- Holds a laser range scanner in a delivery robot so that its beam looks out through a low gap.
- Heights are from the scan plane, other sizes from the scanner's axis.
- Scanner: 60 × 60 mm body, 0.19 kg, underside 38 mm below the plane, four M3 threads on a 40 × 40 mm square. Its lead leaves at the back, just above the underside.
- Frame plate: underside 21 mm below the plane, with M4 nuts 54 mm to each side, 18 mm ahead and behind. Its opening reaches 42 mm to each side.
- Switch contacts begin 54 mm below the plane; a cover's recess reaches to 34 mm ahead, up to 38 mm below the plane.
- The scanner must stay level through stops at 1.5 m/s² and jolts over 8 mm sills.
- Indoor, dusty; 1,500 a year.

The scanner's underside has to hang 17 mm below the frame, so the part is a hat turned upside down: a seat, two upright legs and two feet. It is laser cut from 2 mm mild steel, folded four times and zinc plated, with no tooling of its own.

- The legs' inner faces stand 33 mm from the axis, 3 mm clear of the body on each side. The body itself passes the frame's opening with 12 mm to spare on each side.
- The bracket is 56 mm deep, so both rows of M3 screws have metal round them and the cover's recess stays 6 mm away.
- Front and back are open. The lead runs straight out, and no slot is needed.
- All screws go in from below: M3 through 3.4 mm holes, M4 through 4.5 mm holes.
- The underside lies 40 mm below the scan plane, 14 mm above the switch contacts.
- The scanner weighs 2 N. A jolt of ten times that, 20 N midway between M4 screws 108 mm apart, bends the steel with 20 × 108 / 4 = 540 N mm. On a section of 56 × 2² / 6 = 37 mm³ that is 15 N/mm², and mild steel yields at about 235. The seat sags by less than 0.1 mm. The folds keep the seat stiff and level.

The part in CadQuery (millimetres):

```python
"""Lidar bracket, drawn in its place in the robot.

z is up from the floor, and the front looks toward -y. The scan plane lies at z = 230, the scanner's axis at x = 0, y = -186.
"""

import cadquery as cq

PLATE, STRAP = 3, 2                                 # sheet thicknesses; each is bent on a radius of its own size
FRAME_Z = 212
LIDAR_Y = -186
LIDAR_BODY = 60
LIDAR_SEAT = 192
LIDAR_FOOT_X = 54


def four(dx, dy, x=0, y=0):
    """The corners of a pattern of dx by dy about x, y."""
    return [(x + i * dx / 2, y + j * dy / 2) for j in (-1, 1) for i in (-1, 1)]


CLEAR = {2.2: 2.5, 2.9: 3.2, 3: 3.4, 4: 4.5, 5: 5.5, 6: 6.6}
LIDAR_HOLES = four(40, 40, 0, LIDAR_Y)
LIDAR_FEET = four(2 * LIDAR_FOOT_X, 36, 0, LIDAR_Y)


def level(z):
    """Sketch in x, y; looks up."""
    return cq.Workplane("XY", origin=(0, 0, z))


def across(y):
    """Sketch in x, z; looks forward."""
    return cq.Workplane("XZ", origin=(0, y, 0))


def make_lidar_bracket():
    half, x = STRAP / 2, LIDAR_BODY / 2 + 4
    top, end = FRAME_Z - PLATE, LIDAR_FOOT_X + 8
    upper = [(x - half, LIDAR_SEAT), (x - half, top), (end, top)]
    lower = [(end, top - STRAP), (x + half, top - STRAP), (x + half, LIDAR_SEAT - STRAP)]
    right = upper + lower
    bracket = (
        across(LIDAR_Y)
        .polyline(right + [(-u, z) for u, z in right[::-1]])
        .close()
        .extrude(LIDAR_BODY / 2 - 2, both=True)
    )

    # inner, then outer radii of the four bends
    bends = bracket.edges("|Y").filter(lambda e: abs(e.Center().x) < LIDAR_FOOT_X)
    bracket = bends.filter(lambda e: LIDAR_SEAT - half < e.Center().z < top - half).fillet(STRAP)
    bends = bracket.edges("|Y").filter(lambda e: abs(e.Center().x) < LIDAR_FOOT_X)
    bracket = bends.filter(lambda e: not LIDAR_SEAT - half < e.Center().z < top - half).fillet(2 * STRAP)

    seat_holes = level(LIDAR_SEAT).pushPoints(LIDAR_HOLES).circle(CLEAR[3] / 2).extrude(-STRAP)
    foot_holes = level(top).pushPoints(LIDAR_FEET).circle(CLEAR[4] / 2).extrude(-STRAP)
    return bracket.cut(seat_holes).cut(foot_holes)


result = make_lidar_bracket()
```
